A servo's circuit board lies just above the anodised aluminium floor of its cover, and a stray solder point must not scratch through the thin oxide and short to it. This piece insulates that floor.

- x runs along the floor, y across it from the centre line.
- The flat floor is 6.1 mm wide and ends in a radius of 3.05 about x 6.
- An opening for motor wires ends at x -1.5. A slot for the supply lead begins at x 7.05. Both must stay clear.
- Soldered pins end 0.7 mm above the floor.
- The supply is at most 8.4 V.
- It must stay put without fasteners once the cover is closed.
- 4,000 a year.

At 8.4 V almost any unbroken plastic film insulates well enough, so handling and fit decide. I take self-adhesive PET, 0.05 mm thick, which leaves 0.65 mm under the pins.

The piece is a rectangle of 8 × 5.4 mm, die-cut. Centred at x 2.7 it reaches from -1.3 to 6.7: 0.2 mm short of the wire opening and 0.35 mm short of the lead's slot. Across the floor it leaves 0.35 mm each side, so it can be laid by hand without climbing the wall. Corners of R0.7 are less likely to lift than sharp ones.

The model, in build123d:

```python
"""Insulating film, centred on the origin, which lies at x 2.7 on the cover's floor. The adhesive side is at z = 0."""

from build123d import *

FILM = (8, 5.4, 0.05)
LABEL_R = 0.7


def sticker(length, width, thick):
    with BuildPart() as film:
        with BuildSketch():
            RectangleRounded(length, width, LABEL_R)
        extrude(amount=thick)
    return film.part


result = sticker(*FILM)
```
